We need a holder for the satellite antenna on one arm of a spraying drone.

Take the arm's axis as datum. The arm is a level aluminium tube of 40 mm, drawn to 0.15 mm either way, and about 80 mm of its length is free here. The holder can be slid on from the tube's end before the arm is built in, and must not need a hole in the tube.

The antenna weighs 110 g and has a flat underside, which should lie 39 mm above the axis. Two M3 threads in it, 7.5 mm deep, stand 51 mm apart, square across the tube and centred over it. In a hard climb everything weighs double, so the load is about 2 N, with rotor vibration at 30 to 60 Hz. It gets wet with crop chemicals. Quantity: 400 a year.

Clamp ring, legs and top all have the same outline along the tube, so the part is a slice of a hollow 6061 extrusion, 24 mm long. A year's need is about 10 m of profile, one short run.

The bore is extruded undersize and bored to 40.2 mm, which passes the largest tube. A 2 mm slit underneath and one M3 screw through the 12 mm lug close it, so the tube stays undrilled.

Above the ring, two 2 mm side walls carry a top that is 2 mm thick and 60 mm wide. That puts the antenna's screws, 25.5 mm off the middle, outside the 40 mm box, where a key reaches them from below. With only 2 N to carry, the thin walls are chosen for a closed, stiff box and not for strength.

The model, in CadQuery:

```python
"""Antenna mast."""

import cadquery as cq

TUBE_D = 40
TUBE_SEAT = TUBE_D + 0.2
LEAD_IN = 0.5
CLEAR = {3: 3.4, 4: 4.5, 5: 5.5}  # clearance holes, ISO 273 medium
SLIT = 2
MAST_L = 24
MAST_H = 39
MAST_LUG_W = 12
MAST_SCREW_Z = -25.5
MAST_TOP, MAST_TOP_SCREW_Y = (60, 2), 25.5


def oblong(w, h, z, corner=0):
    """A block along the whole mast, w wide and h high about a height z, with rounded corners if a radius is given."""
    body = cq.Workplane("XY").box(MAST_L, w, h)
    if corner:
        body = body.edges("|X").fillet(corner)
    return body.translate((0, 0, z))


def lead_in(at, along, d, size=LEAD_IN):
    """The cone that chamfers the mouth of a bore that runs from a point along a direction."""
    return cq.Solid.makeCone(
        d / 2 + size, d / 2 - size, 2 * size, cq.Vector(*at), cq.Vector(*along)
    )


mast = (
    cq.Workplane("YZ")
    .circle(TUBE_D / 2 + 2)
    .extrude(MAST_L / 2, both=True)
    .union(oblong(40, MAST_H, MAST_H / 2))
    .union(oblong(*MAST_TOP, MAST_H - MAST_TOP[1] / 2))
    .union(oblong(MAST_LUG_W, 30, -15, 1.5))
    .cut(oblong(36, MAST_H - 26, MAST_H / 2 + 11, 2))
    .cut(cq.Workplane("YZ").circle(TUBE_SEAT / 2).extrude(MAST_L, both=True))
    .cut(cq.Workplane(obj=lead_in((MAST_L / 2, 0, 0), (-1, 0, 0), TUBE_SEAT)))
)

slit = cq.Workplane("XY").box(2 * MAST_L, SLIT, TUBE_D).translate((0, 0, -TUBE_D / 2))
mast = mast.cut(slit)

# XZ faces -y: the clearance hole is on that side, the thread hole on the other
screw = cq.Workplane("XZ", origin=(0, 0, MAST_SCREW_Z))
mast = mast.cut(screw.circle(CLEAR[3] / 2).extrude(MAST_LUG_W / 2))
mast = mast.cut(screw.circle(3 / 2).extrude(-MAST_LUG_W / 2))

top_screws = (
    cq.Workplane("XY", origin=(0, 0, MAST_H))
    .pushPoints([(0, MAST_TOP_SCREW_Y), (0, -MAST_TOP_SCREW_Y)])
    .circle(CLEAR[3] / 2)
    .extrude(-MAST_TOP[1])
)
mast = mast.cut(top_screws)

result = mast
```
